Please design the lid over a servo's gears. Datum: body centre at the seam, X lengthwise, Z outward. The body is 40 × 20.5 mm, its face at Z 12, with 1 mm more allowed round the shaft, whose horn starts at Z 13.3.

- X -10: ball bearing 6 × 13 × 3.5 from Z 8.5, 200 N; the 6 mm shaft passes out.
- X 0.75 and 9.75: brass bushes, 5 mm across, 2.8 long, from Z 8.4, up to 250 N.
- The shaft's lug, 1.8 mm wide, 8.45 mm long, Z 5.3 to 8.1, stands on a 17.1 mm gear and points to -X at mid travel. Stop it at ±100° against 2.45 N·m.
- A 14.5 mm gear turns at X 0.75, Z 5.9 to 7.9.
- Screws, 2 mm with 3.8 mm heads: X ±17.6, Y ±7.7. Bracket screws, 2.2 mm, 5 deep: X 12.5, Y ±7.7.
- An eight-sided rim, 37.7 × 18.2 mm, rises 1.4 mm through the seam. On top it has a pip 0.3 mm high beside each screw, and on its sides eight ribs, 38.08 × 18.58 mm across; the lid crushes both.

50,000 a year, up to 50 °C.

Seats, stops and screw holes all face along Z, so one moulding in PA6-GF30 makes them without slides. The glass gives the seats stiffness.

The bearing ends level with the face at Z 12, so a neck 1 mm high roofs it over. Eight small ribs grip its outer ring with 0.1 mm of interference, which a moulded bore can hold more easily than a plain press fit. The bushes press into 4.96 mm holes in 7.6 mm bosses, and a 3 mm spine ties these to the bearing's seat.

The stops are two blocks 4.5 mm thick, joined to ceiling and wall. They start 6.6 mm from the shaft, so the lug meets them at about 7.52 mm: 2.45 / 0.00752 = 326 N, or 73 MPa on 1.85 × 2.4 mm. They are cut back round the neighbouring gear.

Corner notches 2.7 mm deep sink the screw heads. The recess for the rim is 1.66 mm deep, 0.04 mm less than the rim with its pips, so the lid crushes these and seats on the case.

The part in FreeCAD (millimetres):

```python
"""Gear cover. Carries the upper bearing, two bushes and the stops; its seam is on z = 0."""

import math
import FreeCAD as App
import Part
from FreeCAD import Vector

CASE_L, CASE_W, CORNER_R = 40, 20.5, 1.2
BOTTOM_H, SHELL_H, TOP_H = 11.5, 17, 12
EDGE_W, EDGE_H = 1, 1.5  # chamfer round the covers' outer faces
DRAFT = 0.5
SCREW_X, SCREW_Y = 17.6, 7.7
SCREW_HOLE = 2.4
NOTCH_R, NOTCH_DEPTH = 2.1, 2.7  # corner notches for the screws' heads
BRACKET_HOLE = 1.8  # for ST2.2 bracket screws
BRACKET_DEPTH = 5.2
BRACKET_BOSS = 4.4
TOP_BRACKET_X = 12.5
REGISTER, REGISTER_CUT, REGISTER_R = 1, 4.4, 2.5  # eight-sided register of all case parts: wall, corner, radius
ROOM_CUT = 5.5  # the rooms inside leave more of the corners
LEAD_IN = 0.3
INNER_R = 0.5
RIB_CRUSH = 0.04
SLIT_W = 2
UPPER_REBATE = 5
DECK_T = 2
RIM_LAP = 1.4
PIP_H = 0.3
TOP_WALL, TIP_ROOM = 1.5, 0.3
NECK_D, NECK_H, SHAFT_HOLE = 15.2, 1, 6.4
BUSH_BOSS_D, SPINE_T, CORNER_PAD_R, CORNER_PAD_T = 7.6, 3, 3.1, 1.3
STOP_ANGLE, STOP_T, STOP_FROM, STOP_ROOM = 100, 4.5, 6.6, 0.4  # two blocks that take the stall torque
STOP_CORE_D, STOP_CORE_AT = 1.4, (8.3, 3.4)


class Gear:
    def __init__(self, module, teeth, shift, width):
        self.module = module
        self.teeth = teeth
        self.shift = shift
        self.width = width

    @property
    def pitch_r(self):
        return self.module * self.teeth / 2

    @property
    def tip_r(self):
        return self.pitch_r + self.module * (1 + self.shift)


SHIFT = 0.4
MOTOR_PINION, WHEEL_1 = Gear(0.3, 9, SHIFT, 2), Gear(0.3, 51, -SHIFT, 1)
PINION_1 = Gear(0.3, 11, SHIFT, 3.9)
WHEEL_3 = Gear(0.4, 35, -SHIFT, 2)
PINION_3, OUTPUT = Gear(0.5, 10, SHIFT, 6.9), Gear(0.5, 33, -SHIFT, 4)
STUB_3 = (5.4, 2.3)
GEAR_ROOM, END_PLAY = 0.6, 0.2  # between faces that pass each other, and the gears' float on their pins
BUSH_D = 5
BUSH_L = 2.8
BUSH_PROUD = 0.1
BUSH_PRESS = 0.04
DECK_BUSH_FLANGE = (6.5, 0.4)
SEAT_PLAY, CRUSH, CRUSH_R, CRUSH_RIBS = 0.04, 0.1, 0.3, 8  # moulded seats; ribs grip the bearings
UPPER_BEARING = (6, 13, 3.5)
RING_T, RELIEF = 0.7, 0.2  # a bearing ring's wall; a shoulder's relief over the other ring
LUG_T = 1.8
OUTPUT_X = -10
MIDDLE_X = OUTPUT_X + OUTPUT.pitch_r + PINION_3.pitch_r
MOTOR_X = MIDDLE_X + WHEEL_1.pitch_r + MOTOR_PINION.pitch_r
TOP_Z = BOTTOM_H + SHELL_H
DECK_Z = TOP_Z - UPPER_REBATE
GEAR_1_Z = DECK_Z + DECK_T + DECK_BUSH_FLANGE[1]
GEAR_3_Z = GEAR_1_Z + PINION_1.width
WHEEL_3_Z = GEAR_3_Z + PINION_3.width - STUB_3[1]
OUTPUT_Z = WHEEL_3_Z - GEAR_ROOM - OUTPUT.width
TOP_BUSH_Z = GEAR_3_Z + PINION_3.width + END_PLAY
UPPER_BEARING_Z = TOP_BUSH_Z + BUSH_PROUD
CORNERS = [(sx * SCREW_X, sy * SCREW_Y) for sx in (-1, 1) for sy in (-1, 1)]
INWARD = [
    App.Placement(
        Vector(x, y, 0),
        App.Rotation(Vector(0, 0, 1), math.degrees(math.atan2(-y / SCREW_Y, -x / SCREW_X))),
    )
    for x, y in CORNERS
]


def lean(height, angle=DRAFT):
    return height * math.tan(math.radians(angle))


def rectangle(length, width, z=0.0, x=0.0, y=0.0):
    """Corner points of a rectangle centred on x, y."""
    return [
        Vector(x + sx * length / 2, y + sy * width / 2, z)
        for sx, sy in ((-1, -1), (1, -1), (1, 1), (-1, 1))
    ]


def rounded(points, radius):
    """A closed wire through convex corner points, each rounded to radius."""
    count = len(points)
    arcs = []
    for i, p in enumerate(points):
        u = (points[i - 1] - p).normalize()
        v = (points[(i + 1) % count] - p).normalize()
        half = u.getAngle(v) / 2
        run = radius / math.tan(half)
        middle = p + (u + v).normalize() * (radius / math.sin(half) - radius)
        arcs.append((p + u * run, middle, p + v * run))
    edges = []
    for i, (start, middle, end) in enumerate(arcs):
        edges.append(Part.Arc(start, middle, end).toShape())
        edges.append(Part.LineSegment(end, arcs[(i + 1) % count][0]).toShape())
    return Part.Wire(edges)


def outline(inset=0.0, z=0.0):
    """The case's plan, drawn in by inset."""
    return rounded(rectangle(CASE_L - 2 * inset, CASE_W - 2 * inset, z), CORNER_R - inset / 2)


def octagon(inset, z=0.0, cut=ROOM_CUT):
    """The eight-sided room that leaves the corners for the screws."""
    more = inset - REGISTER
    x, y = CASE_L / 2 - inset, CASE_W / 2 - inset
    c = cut - more * (2 - math.sqrt(2))
    points = [
        (x, c - y), (x, y - c), (x - c, y), (c - x, y),
        (-x, y - c), (-x, c - y), (c - x, -y), (x - c, -y),
    ]
    return rounded([Vector(px, py, z) for px, py in points], REGISTER_R - more)


def discs(d, z, points, height, taper=0):
    """Cylinders or cones from z, d wide there; a negative height goes down."""
    way, h = Vector(0, 0, math.copysign(1, height)), abs(height)
    if taper:
        return [Part.makeCone(d / 2, d / 2 - lean(h, taper), h, Vector(x, y, z), way) for x, y in points]
    return [Part.makeCylinder(d / 2, h, Vector(x, y, z), way) for x, y in points]


def bars(length, width, z, height, places):
    """Boxes that run along x from each place."""
    bar = Part.makeBox(length, width, height, Vector(0, -width / 2, z))
    return [bar.transformed(place.toMatrix()) for place in places]


def register(inset=0.0, z=0.0):
    """The outline of the shell's rebates and the gear cover's recess, drawn in by inset."""
    return octagon(REGISTER + inset, z, REGISTER_CUT)


def screw_slits(height):
    """They open the four screw holes toward the inside."""
    return bars(2 * SCREW_HOLE, SLIT_W, 0, height, INWARD)


def bearing_seat(size, z):
    seat = Part.makeCylinder((size[1] + SEAT_PLAY) / 2, size[2], Vector(OUTPUT_X, 0, z))
    r = (size[1] - CRUSH) / 2 + CRUSH_R
    angles = [2 * math.pi * i / CRUSH_RIBS for i in range(CRUSH_RIBS)]
    ribs = [(OUTPUT_X + r * math.cos(a), r * math.sin(a)) for a in angles]
    return seat.cut(discs(2 * CRUSH_R, z, ribs, size[2]))


def cover_skin(height):
    """A cover's drafted, chamfered outside; its seam is on z = 0 and its face at height."""
    wall = height - EDGE_H
    return Part.makeLoft([outline(), outline(lean(wall), wall), outline(lean(wall) + EDGE_W, height)], True, True)


output, pins = [(OUTPUT_X, 0)], [(MIDDLE_X, 0), (MOTOR_X, 0)]
ceiling, seats, notch = TOP_H - TOP_WALL, UPPER_BEARING_Z - TOP_Z, TOP_H - NOTCH_DEPTH
recess, over_gear = RIM_LAP + PIP_H - RIB_CRUSH, OUTPUT_Z + OUTPUT.width + STOP_ROOM - TOP_Z
brackets = [(TOP_BRACKET_X, -SCREW_Y), (TOP_BRACKET_X, SCREW_Y)]

cover = cover_skin(TOP_H)
cover = cover.fuse(discs(NECK_D + 2 * lean(NECK_H, 15), TOP_H, output, NECK_H, 15)).removeSplitter()
room = Part.makeLoft([octagon(TOP_WALL), octagon(TOP_WALL + lean(ceiling), ceiling)], True, True)
room = room.makeFillet(INNER_R, [e for e in room.Edges if e.CenterOfMass.z > ceiling - 0.01])
cover = cover.cut(room)

# Recess for the deck's rims
cover = cover.cut(Part.Face(register()).extrude(Vector(0, 0, recess)))
cover = cover.cut(Part.makeLoft([register(-LEAD_IN), register(0, LEAD_IN)], True, True))
cover = cover.cut(screw_slits(recess)).removeSplitter()

# What hangs from the ceiling: seats, their spine and ties, corner pads and bracket bosses
inside = Part.Face(octagon(REGISTER, over_gear)).extrude(Vector(0, 0, ceiling - over_gear))
hanging = discs(NECK_D, ceiling, output, seats - ceiling)
hanging += discs(BUSH_BOSS_D, ceiling, pins, seats - ceiling)
hanging.append(Part.makeBox(MOTOR_X - OUTPUT_X, SPINE_T, ceiling - seats, Vector(OUTPUT_X, -SPINE_T / 2, seats)))
hanging += bars(2 * CORNER_PAD_R, SPINE_T, seats, ceiling - seats, INWARD[:2])
cover = cover.fuse(hanging).removeSplitter()
pads = discs(2 * CORNER_PAD_R, ceiling, CORNERS, notch - CORNER_PAD_T - ceiling)
cover = cover.fuse([pad.common(inside) for pad in pads]).removeSplitter()
cover = cover.fuse(discs(BRACKET_BOSS, ceiling, brackets, TOP_WALL - BRACKET_DEPTH - 1, DRAFT)).removeSplitter()
cover = cover.cut(discs(2 * (OUTPUT.tip_r + TIP_ROOM), 0, output, seats, DRAFT))

# Bearing seat and bush seats
cover = cover.cut(bearing_seat(UPPER_BEARING, seats))
cover = cover.cut(discs(UPPER_BEARING[1] + 2 * LEAD_IN, seats, output, LEAD_IN + CRUSH, 45))
cover = cover.cut(discs(UPPER_BEARING[1] - 3 * RING_T, seats, output, UPPER_BEARING[2] + RELIEF))
cover = cover.cut(discs(SHAFT_HOLE, seats, output, TOP_H))
cover = cover.cut(discs(BUSH_D - BUSH_PRESS, seats, pins, BUSH_L - BUSH_PROUD))
cover = cover.cut(discs(BUSH_D + 2 * LEAD_IN, seats, pins, 2 * LEAD_IN, 45)).removeSplitter()

# Stops, tied to ceiling and wall and clear of the bearing and the third wheel
stop_h = ceiling - over_gear
draft = lean(stop_h)
wheel = discs(2 * (WHEEL_3.tip_r + TIP_ROOM + draft), over_gear, [(MIDDLE_X, 0)], stop_h, DRAFT)
stops = []
for side in (-1, 1):
    place = App.Placement(Vector(OUTPUT_X, 0, 0), App.Rotation(Vector(0, 0, 1), side * (180 - STOP_ANGLE)))
    wires = []
    for inset, z in ((draft, over_gear), (0, ceiling)):
        points = rectangle(
            CASE_W / 2 - 2 * inset, STOP_T - 2 * inset, z,
            STOP_FROM + CASE_W / 4, -side * (LUG_T + STOP_T) / 2,
        )
        wires.append(Part.makePolygon(points + points[:1]))
    core_at = [(STOP_CORE_AT[0], -side * STOP_CORE_AT[1])]
    stop = Part.makeLoft(wires, True, True)
    stop = stop.cut(discs(STOP_CORE_D + 2 * draft, over_gear, core_at, stop_h, DRAFT))
    stops.append(stop.transformed(place.toMatrix()).common(inside).cut(wheel))
cover = cover.fuse(stops).removeSplitter()

# Corner notches and screw holes
notches = []
for x, y in CORNERS:
    wires = []
    for grow, z in ((0, notch), (lean(NOTCH_DEPTH, 1), TOP_H)):
        size = 4 * NOTCH_R + 2 * grow
        points = rectangle(size, size, z, x + math.copysign(NOTCH_R, x), y + math.copysign(NOTCH_R, y))
        wires.append(rounded(points, NOTCH_R + grow))
    notches.append(Part.makeLoft(wires, True, True))
cover = cover.cut(notches)
cover = cover.cut(discs(SCREW_HOLE, 0, CORNERS, TOP_H, DRAFT))
cover = cover.cut(discs(BRACKET_HOLE, TOP_H, brackets, -BRACKET_DEPTH))

result = cover.removeSplitter()
Part.show(result)
```
